An electrical and pneumatic control box on a site machine has a floor, a front wall and a roof, but is open at the back and at both sides; this part closes all three against dust and knocks. The box is 376 mm wide, 221 deep and 385 high. Its rear lips have M6 threads 150 mm either side of the middle, 22 mm from bottom and top. Each side has one M6 thread 25 mm behind the front face and 195 mm up, whose face stands 189.5 mm from the middle. A valve with a 29.5 mm collar projects from the rear lip, 110 mm left of the middle as seen from behind and 60 mm up, and must stay usable. Fitters take it off often. Volume: 20 a year.

One sheet folded to a U closes three sides with two bends and slides on from behind, so a fitter handles a single piece and six screws. I use 1.5 mm DC01, laser-cut and folded on a press brake, which needs no tooling of its own at 20 a year.

Inside, the U is 379 mm wide. It clears the 376 mm box by 1.5 mm a side and lies flat on the side threads' faces. It is 385 mm high and reaches forward to the box's front face. Left open, the 1.5 mm gap would let dust in at both sides, along the box's floor, front wall and roof. So each side gets a self-adhesive strip of soft foam rubber, 10 mm wide and 3 mm thick, stuck on after painting. It lies inside, flush with the bottom, front and top edges, and is broken only where the side thread's face bears. The box's edges squeeze it to half its thickness. Between the strips the U is 373 mm wide, 3 mm less than the box, so the fitter spreads the sides by hand as the cover slides on.

Four 7.5 mm holes at the back and one in each side take M6 screws, with room for the error of the folds. A 40 mm hole passes over the valve's collar with 5 mm to spare all round, so the valve stays on the box when the cover comes off. The edges are brushed to a 0.3 mm break, since hands grip them each time.

The model, in FreeCAD:

```python
"""Box cover, placed as on the machine: the box's front face lies at x = -136, its bottom at z = 1255 and its middle at y = 0.
x runs to the rear; the near side is -y, the left as seen from behind."""

import FreeCAD as App
import Part
from FreeCAD import Vector

DEBURR = 0.3  # the break on cut edges that a hand meets
COVER_T = 1.5
COVER_HOLE = 7.5  # for M6, with room for the error of the folds
PIN_ACCESS = 40
SIDE_TOP = 1255
BOX_FRONT = -136
BOX_REAR = 85
BOX_TOP = 1640
BOX_HALF = 188
BOX_GAP = 1.5  # at each side; a soft foam strip, 10 x 3, is stuck inside to close it
BOX_LATCH = (-111, 1450)
BOX_COVER_SCREW_Y = 150
BOX_COVER_SCREW_IN = 22
DUMP_VALVE_AT = (-110, 1315)
REAR = Vector(1, 0, 0)
SIDES = (-1, 1)  # near, far

BOX_COVER_SCREWS = [(k * BOX_COVER_SCREW_Y, z) for z in (SIDE_TOP + BOX_COVER_SCREW_IN, BOX_TOP - BOX_COVER_SCREW_IN) for k in SIDES]


def rounded_block(half, rear, radius):
    """Block from the box's front to that rear, with its two upright rear edges rounded."""
    block = Part.makeBox(rear - BOX_FRONT, 2 * half, BOX_TOP - SIDE_TOP, Vector(BOX_FRONT, -half, SIDE_TOP))
    corners = [e for e in block.Edges
               if abs(e.CenterOfMass.x - rear) < 0.01 and abs(abs(e.CenterOfMass.y) - half) < 0.01]
    return block.makeFillet(radius, corners)


def break_edges(piece, thickness, holes=()):
    """Both rims of the outline and these round holes, on the folded sheet at hand."""
    edges = []
    for edge in piece.Edges:
        centre = edge.CenterOfMass
        if edge.isClosed():
            if isinstance(edge.Curve, Part.Circle) and round(2 * edge.Curve.Radius, 2) in holes:
                edges.append(edge)
        elif abs(edge.Length - thickness) > 0.01:
            at_end = abs(centre.z - SIDE_TOP) < 0.01 or abs(centre.z - BOX_TOP) < 0.01
            if at_end or abs(centre.x - BOX_FRONT) < 0.01:
                edges.append(edge)
    return piece.makeChamfer(DEBURR, edges)


def drilled(piece, d, depth, places):
    """Holes through a wall of that depth."""
    for point, way in places:
        piece = piece.cut(Part.makeCylinder(d / 2, depth, point, way))
    return piece


def make_box_cover():
    half = BOX_HALF + BOX_GAP  # to the inside of the sheet
    outside = rounded_block(half + COVER_T, BOX_REAR + COVER_T, 2 * COVER_T)
    inside = rounded_block(half, BOX_REAR, COVER_T)
    cover = outside.cut(inside)
    cover = drilled(cover, COVER_HOLE, COVER_T, [(Vector(BOX_REAR, y, z), REAR) for y, z in BOX_COVER_SCREWS])
    cover = drilled(cover, COVER_HOLE, COVER_T, [(Vector(BOX_LATCH[0], k * half, BOX_LATCH[1]), Vector(0, k, 0)) for k in SIDES])
    cover = drilled(cover, PIN_ACCESS, COVER_T, [(Vector(BOX_REAR, *DUMP_VALVE_AT), REAR)])
    return break_edges(cover, COVER_T, holes=[PIN_ACCESS])


result = make_box_cover()
Part.show(result)
```
